A carriage runs up and down an aluminium mast at 1.17 m/s on rollers, and this is one of them. It runs in a slot 8.2 mm wide whose edges are bevelled by 2 mm at 45°, with its axis 15 mm outside the slotted face, and must hold the carriage both sideways and front to back. It turns on two ball bearings 8 × 16 × 5, kept 2 mm apart by a steel ring of 10.5 mm outside diameter; a bolt clamps the inner rings together. Its neighbour's axis can be as near as 40 mm. The load toward the slot is up to 800 N. It has to run quietly and without grease, since it works beside fresh print. The need is 900 a year.

Running dry on aluminium calls for a plastic that slides well and machines cleanly, so the roller is turned from acetal rod. Each of two chuckings cuts one flank and one bearing seat.

The flanks are at 45°, to bear on both bevels at once and so guide in two directions. The rim is 36 mm across, 4 mm short of touching a neighbour at 40 pitch. It dips 3 mm into the slot, and its 6.1 mm land clears the slot's sides by about 1 mm each. The flanks are set 0.05 mm shy of the bevels, which leaves the preload to be adjusted at the axle.

The seats are 15.96 mm, a press fit for the bearings. Between them stands a rib 1.9 mm wide, 0.1 less than the steel ring. The bolt therefore clamps only the inner rings and never squeezes the outer ones against the plastic.

The model, in build123d:

```python
"""Roller."""

from build123d import *

SLOT_W = 8.2
SLOT_VEE = 2
B688 = (8, 16, 5)
MAST_W = 320
ROLLER_D = 36
ROLLER_W = 14
ROLLER_Y = 175
ROLLER_PLAY = 0.05
SHIM_T = 2
ROLLER_RIB = SHIM_T - 0.1  # so that the bolt clamps the inner rings only
ROLLER_BORE = 13.6
ROLLER_SEAT = B688[1] - 0.04
ROLLER_FLANK = ROLLER_Y - MAST_W / 2 + SLOT_W / 2 + SLOT_VEE - ROLLER_PLAY  # radius + half width, anywhere on the 45 degree flank


def outline(points):
    """A closed sketch through (u, v) or (u, v, corner radius)."""
    twice_area = sum(a[0] * b[1] - b[0] * a[1] for a, b in zip(points, [*points[1:], points[0]]))
    with BuildSketch() as sketch:
        Polygon(*[p[:2] for p in (points if twice_area > 0 else points[::-1])], align=None)
        for u, v, r in [p for p in points if len(p) > 2]:
            fillet(sketch.vertices().sort_by_distance((u, v, 0))[0], r)
    return sketch.sketch


def turned(points, mode=Mode.ADD):
    """Revolves (radius, z) about the z axis."""
    revolve(Plane.XZ * outline(points), Axis.Z, mode=mode)


r, w, seat = ROLLER_D / 2, ROLLER_W / 2, ROLLER_SEAT / 2
half = [(ROLLER_BORE / 2, ROLLER_RIB / 2), (seat, ROLLER_RIB / 2), (seat, w - 0.5), (seat + 0.5, w), (ROLLER_FLANK - w, w), (r, ROLLER_FLANK - r)]
with BuildPart() as roller:
    turned(half + [(u, -z) for u, z in half[::-1]])

result = roller.part
```
